- Carries an ultrasonic sensor and its cap ahead of the end of a robot's frame, looking straight out.
- Datum: the frame wall's outer face, at the sensor's height, in the plane on which the sensor rests. x outward along the wall, y away from it, z up.
- Wall: two tapped M3 holes at x -52, z ±7.5. The wall ends at x -34.
- Sensor: its middle at y 41. The cap covers 66 x 26 mm, long side along y, and has two M3 screws 56 apart. Behind the sensor a 12 x 6 mm socket sticks out 6 mm and takes a plug.
- On the wall a welded ear begins at z 16, and a tray ends at x -77.
- Sensor and cap weigh under 30 g; people may bump the bracket during service.
- It is screwed to the painted frame. Quantity: 2,000 a year.

The sensor faces along the wall and 34 mm beyond its end, so an L does the job: one leg on the wall, the other across it.

It is laser cut from 3 mm galvanised steel and bent once. As a screwed part it needs no weld and no paint. The sensor's weight would allow thinner sheet, but 3 mm gives the cap's M3 screws six turns of thread without nuts, and keeps its angle when bumped.

The foot is 64 long, 12 past its screws, and so stops 13 short of the tray. Its height of 26 matches the cap and leaves 3 to the ear. The face is 75 long and backs the whole cap, from y 8 to 74, clear of the bend, whose outside radius ends at y 6.

A 16 x 10 window lets the socket through with 2 mm round it.

The part in CadQuery (millimetres):

```python
"""Sonar bracket."""

import cadquery as cq

SONAR_X = 404
SONAR_Y = 134
HOLDER = (66, 26, 7)
HOLDER_SCREWS = 56
PLATE = 3
TUNNEL_Y = 93
SONAR_FOOT_X, SONAR_FOOT_PITCH = 352, 15
CLEAR = {3: 3.4, 4: 4.5, 5: 5.5, 6: 6.6, 8: 8.4, 10: 11, 12: 13.5}
BOTH = (1, -1)

y = SONAR_Y - TUNNEL_Y
foot_x = SONAR_FOOT_X - SONAR_X

# Bent sheet: inside radius PLATE, outside radius 2 * PLATE
bracket = (
    cq.Workplane("XY")
    .moveTo(foot_x - 12, 0)
    .lineTo(-2 * PLATE, 0)
    .radiusArc((0, 2 * PLATE), -2 * PLATE)
    .lineTo(0, y + 34)
    .lineTo(-PLATE, y + 34)
    .lineTo(-PLATE, 2 * PLATE)
    .radiusArc((-2 * PLATE, PLATE), PLATE)
    .lineTo(foot_x - 12, PLATE)
    .close()
    .extrude(HOLDER[1] / 2, both=True)
)

# Foot screws
bracket = bracket.cut(
    cq.Workplane("XZ")
    .pushPoints([(foot_x, s * SONAR_FOOT_PITCH / 2) for s in BOTH])
    .circle(CLEAR[3] / 2)
    .extrude(-PLATE)
)

# Window and holder screws
upright = cq.Workplane("YZ", origin=(0, y, 0))
window = upright.rect(16, 10).extrude(-PLATE).edges("|X").fillet(2)
screws = (
    cq.Workplane("YZ", origin=(0, y, 0))
    .pushPoints([(s * HOLDER_SCREWS / 2, 0) for s in BOTH])
    .circle(3 / 2)
    .extrude(-PLATE)
)
bracket = bracket.cut(window).cut(screws)

result = bracket
```
